Datum: x from the plug's rear face; height h above the electrode pad.
- Carries the whole surge current of an arrester, yet must leave the pad when the solder under it melts at 138 °C.
- Pad: 8 × 13 mm, centred on x 31.5. The solder is 0.3 mm thick.
- Fixed end: welded to a copper plate, x 2.1 to 10.1, with its face at h 2.8. Two 1.8 mm pegs stand there at x 5.8, 3 mm either side of the middle.
- An insulating slider waits beside the pad. Its top is at h 1.6 and its nose, chamfered at 45°, is at x 26.7. It pushes along x with 7.6 N; the soldered leaf must hold it, and the freed leaf must let it pass.
- Surge: 12.5 kA, 10/350 µs (39 kJ/Ω).
- Works once, after years at up to 80 °C.
- 40,000 a year.

It must be conductor and spring at once, so it is pressed from phosphor bronze and tinned. At 14 × 0.4 mm it has 5.6 mm². A surge warms it by 39,000 × 1.15e-7 / ((5.6e-6)² × 3.3e6) = 43 K, so even from 80 °C it stays 15 K below the solder's melting point.

From its seat the leaf climbs another 0.7 mm, then drops at 45° to a flat foot on the solder, from x 27.6 to 35.5. The slope is the catch: the slider's nose rests on it, and the solder holds both.

The leaf is bent 3.5° further than it sits. Once free, its heel, 16.6 mm from the bend, springs up 1.0 mm by itself. The slider needs 1.3 mm, from h 0.3 to 1.6; the 45° slope turns its push into the rest of the lift.

Two 2.0 mm holes locate it on the pegs. The constant pull on the solder is the risk, and its creep in the heat has to be tested.

The model, in FreeCAD:

```python
"""Disconnector leaf, drawn as soldered: the 3.5° that it is bent further is not in the model.

x is the brief's x; y = -0.2 - h, so up from the pad is -y; z = 0 is the middle of the width.
"""

from math import cos, radians, tan
import FreeCAD as App
import Part
from FreeCAD import Vector

WIDTH = 17.5
HALF = WIDTH / 2
BLADE_T = 1
VARISTOR_T = 2
FILM = 0.05
PLATE_T = 0.4
PARTITION = 1
REAR_X = 2
POCKET_REAR = 10.3
JOINT_X = 31.5
JOINT_L = 8
PAD_H = 0.7
SOLDER_T = 0.3
LEAF_T, LEAF_R, LEAF_W, LEAF_ROOT, LEAF_HEEL, LEAF_RISE = 0.4, 1, 14, 11, 27.6, 0.7
STAKES, STAKE_D = [(5.8, -3), (5.8, 3)], 1.8
OUTER_Y = (PARTITION + PLATE_T) / 2
CENTRE_Y = OUTER_Y + VARISTOR_T + 2 * FILM + (PLATE_T + BLADE_T) / 2
LEAF_Y = -CENTRE_Y + BLADE_T / 2                      # face that lies on the copper plate
PAD_Y = PARTITION / 2 - PAD_H
FOOT_Y = PAD_Y - SOLDER_T
BLADE_ROOT = (REAR_X + 0.1, POCKET_REAR - 0.2)


def strip_side(points, d, radius):
    """Edges at distance d from a middle line with rounded corners, and their two ends."""
    z = Vector(0, 0, 1)
    dirs = [(q - p).normalize() for p, q in zip(points, points[1:])]
    edges = []
    begin = start = points[0] + z.cross(dirs[0]) * d
    for p, a, b in zip(points[1:], dirs, dirs[1:]):
        half = a.getAngle(b) / 2
        run = radius * tan(half)
        outward = (a - b).normalize()
        first = p - a * run + z.cross(a) * d
        middle = p - outward * (radius / cos(half) - radius) + z.cross(a + b).normalize() * d
        last = p + b * run + z.cross(b) * d
        edges.append(Part.LineSegment(start, first).toShape())
        edges.append(Part.Arc(first, middle, last).toShape())
        start = last
    end = points[-1] + z.cross(dirs[-1]) * d
    edges.append(Part.LineSegment(start, end).toShape())
    return edges, begin, end


def strip(points, t, r):
    """Section of a bent strip from the corners of its middle line."""
    left, left_begin, left_end = strip_side(points, t / 2, r + t / 2)
    right, right_begin, right_end = strip_side(points, -t / 2, r + t / 2)
    end_cap = Part.LineSegment(left_end, right_end).toShape()
    begin_cap = Part.LineSegment(right_begin, left_begin).toShape()
    return Part.Face(Part.Wire(left + [end_cap] + right[::-1] + [begin_cap]))


def stake_holes():
    return [
        Part.makeCylinder(STAKE_D / 2 + 0.1, HALF, Vector(x, 0, z), Vector(0, -1, 0))
        for x, z in STAKES
    ]


def leaf_line():
    y, foot = LEAF_Y + LEAF_T / 2, FOOT_Y - LEAF_T / 2
    heel, knee = LEAF_HEEL + LEAF_T / 2 * tan(radians(22.5)), y - LEAF_RISE
    return [(BLADE_ROOT[0], y), (LEAF_ROOT, y), (heel - foot + knee, knee), (heel, foot), (JOINT_X + JOINT_L / 2, foot)]


section = strip([Vector(x, y, -LEAF_W / 2) for x, y in leaf_line()], LEAF_T, LEAF_R)
leaf = section.extrude(Vector(0, 0, LEAF_W))
leaf = leaf.cut(stake_holes())

result = leaf
Part.show(result)
```
